Fitters open this cover a few times a year to reach a plug and the computer; the rest of the time it must look like part of the robot's body and shed spills.

It closes an opening of 150 mm (across) × 106 mm (up the slope), corners 20 mm, in the body's left wall. Datum: the opening's middle. The wall is 178 mm long up its slope and leans in 54 mm over 170 mm of height. Its curve tightens from 230 mm radius at the lower edge to 112 mm at the upper, either side of a narrow flat.

Two M4 rivet nuts sit 65 mm above and below the datum; their flat heads stand 0.7 mm proud. Foam tape, 4 × 1 mm, runs round the opening, 1 mm outside its edge.

No load but a hand's push. 300 a year, gloss black.

A flat plate would gape on this double-tapered wall, so the door has to copy its curve. ABS sheet is vacuum-formed over a plug of the wall's own shape, set out by the squeezed foam's thickness, then drilled, routed to outline and painted with the body. The skin is 2.5 mm thick.

The panel is 166 × 148 mm. At the sides it laps the opening by 8 mm, past the foam's outer edge at 5 mm. Above and below it laps by 21 mm, because the screws lie there, with 9 mm of plastic beyond their centres. That still leaves 15 mm of wall at top and bottom.

The door seats on the nuts' flat heads. They stop it at 0.7 mm, so near them the 1 mm foam is squeezed by a third however hard the screws are tightened. Rounded 28 mm corners follow those of the opening.

The skin alone wouldn't seal at the door's sides. The foam there lies 78 mm from the line of the screws, where 0.8 N bends the plain skin by 0.3 mm (ABS, 2200 MPa), while even soft foam, at 15 kPa, pushes with 6 N a side. It would lift the sides until it is hardly squeezed, and spills could creep in. So two ABS ribs are cemented across the door's back before it is painted, 35 mm above and below the datum: 140 mm long, 3 mm thick, 15 mm deep and cut to its curve. They pass through the opening with almost 5 mm to spare at each end. The sides then lift by only about 0.1 mm, which leaves the foam there squeezed by about a fifth.

The part in build123d (millimetres):

```python
"""Service door."""

from functools import cache
from math import hypot
from build123d import *

CLEAR = {3: 3.4, 4: 4.5, 5: 5.5, 6: 6.6, 8: 9}
SEAL_FITTED = 0.7
SHELL = 3
CONE_R, CONE_LOW, CONE_TOP, CONE_EDGE, CONE_FLAT = 232, 206, 376, 4, 2
NECK_PLAN = (254, 356, 112)
DOOR_PANEL = (166, 148, 28)
DOOR_T = 2.5
DOOR_SCREW = 65
DOOR_SAG = 24
DOOR_RIB, DOOR_RIB_Y = (140, 3, 15), 35  # length, thickness, depth; above and below the middle
DOOR = Plane((0, (CONE_R + NECK_PLAN[1] / 2) / 2, (CONE_LOW + CONE_TOP) / 2), x_dir=(-1, 0, 0), z_dir=(0, CONE_TOP - CONE_LOW, CONE_R - NECK_PLAN[1] / 2))
DOOR_HOLES = [(0, DOOR_SCREW), (0, -DOOR_SCREW)]


@cache
def cone_body(inset=0, low=CONE_LOW):
    """The body whose wall the door copies: round at the bottom, oblong at the top."""
    top = (NECK_PLAN[0] / 2, NECK_PLAN[1] / 2)
    slopes = [(CONE_R - half) / (CONE_TOP - CONE_LOW) for half in top]
    with BuildPart() as body:
        for z in (low, CONE_TOP - inset):
            rise = (z - CONE_LOW) / (CONE_TOP - CONE_LOW)
            half_x, half_y = (CONE_R - slope * (z - CONE_LOW) - inset * hypot(1, slope) for slope in slopes)
            straight = CONE_FLAT + rise * (top[0] - NECK_PLAN[2] - CONE_FLAT)
            with BuildSketch(Plane.XY.offset(z)):
                RectangleRounded(2 * half_x, 2 * half_y, half_x - straight)
        loft(ruled=True)
        fillet(body.edges().group_by(Axis.Z)[-1], CONE_EDGE + SHELL - inset)
    return body.part


def on_cone(outline, gap, thick):
    """A skin that follows the cone at a gap, trimmed to an outline; about the middle of the door's opening."""
    with BuildPart() as skin:
        extrude(outline, amount=DOOR_SAG, both=True)
        add(DOOR.to_local_coords(cone_body(-gap - thick)), mode=Mode.INTERSECT)
        add(DOOR.to_local_coords(cone_body(-gap)), mode=Mode.SUBTRACT)
    return skin.part


def door_outline():
    with BuildSketch() as outline:
        RectangleRounded(*DOOR_PANEL)
    return outline.sketch


def door_rib(y):
    """A rib across the door's back, cut to its curve; drawn halfway into the skin, so that the two join."""
    length, thick, deep = DOOR_RIB
    back = cone_body(-SEAL_FITTED)
    with BuildPart() as rib:
        with Locations((0, y, 0)):
            Box(length, thick, 2 * (DOOR_SAG + deep))
        add(DOOR.offset(-DOOR_T / 2).to_local_coords(back), mode=Mode.INTERSECT)
        add(DOOR.offset(deep).to_local_coords(back), mode=Mode.SUBTRACT)
    return rib.part


with BuildPart() as door:
    add(on_cone(door_outline(), SEAL_FITTED, DOOR_T))
    for y in (DOOR_RIB_Y, -DOOR_RIB_Y):  # they keep the sides pressed on the foam
        add(door_rib(y))
    with Locations(*DOOR_HOLES):
        Hole(CLEAR[4] / 2)

result = door.part
```
